- The only thing between a tail-standing drone's leg and the ground: it grips, and softens touchdown.
- Datum: the ground plane under the leg.
- The leg ends in a flat seat 9 mm above the ground, 26 mm wide and 9.4 thick. In it is a slot 20.4 wide, 6.4 thick and 11.2 deep.
- Load: at worst the whole weight, 127 N, on one foot. A touchdown at 0.8 m/s brings 4.1 J and a peak near 1 kN.
- The ground slopes up to 10 degrees.
- Wet grass, grit, sun and 40 °C.
- Four to an aircraft, 200 a year.

The slot is 6.4 mm thick, so a flat piece of 6 mm sheet fills it with 0.2 mm of adhesive on each side. I choose EPDM, which stands rain and sunlight, and cut the outline by laser.

A 20 x 11 mm root goes into the slot, with 1 mm chamfers to start it. The body below is 26 mm wide, as the seat is, so its shoulders bear on the leg.

The underside is a shallow V with a 9 mm radius at its point. Its flanks rise at about 32 degrees, so when the leg leans along its width on a 10 degree slope, the pad still touches on the radius and not on a corner.

Over the full section, the whole weight on one pad is 127 / (26 x 6) = 0.8 MPa. The 1 kN peak gives 6.4 MPa, and more at the rounded point. That squashes the rubber hard, so a drop test must confirm it.

The model, in build123d:

```python
"""Landing pad, drawn lying flat: y is the height above the ground, and z runs through the sheet."""

from build123d import *

PAD_T, PAD_W, PAD_DEPTH, PAD_ROOT_W, PAD_ROOT = 6, 26, 9, 20, 11

with BuildPart() as pad:
    with BuildSketch() as shape:
        Polygon((0, -1.5), (PAD_W / 2 + 4, PAD_DEPTH), (-PAD_W / 2 - 4, PAD_DEPTH), align=None)
        fillet(shape.vertices().sort_by(Axis.Y)[0], 9)
        Rectangle(PAD_W, 40, mode=Mode.INTERSECT)
        with Locations((0, PAD_DEPTH + PAD_ROOT / 2)):
            Rectangle(PAD_ROOT_W, PAD_ROOT)
        chamfer(shape.vertices().group_by(Axis.Y)[-1], 1)
    extrude(amount=PAD_T / 2, both=True)

result = pad.part
```
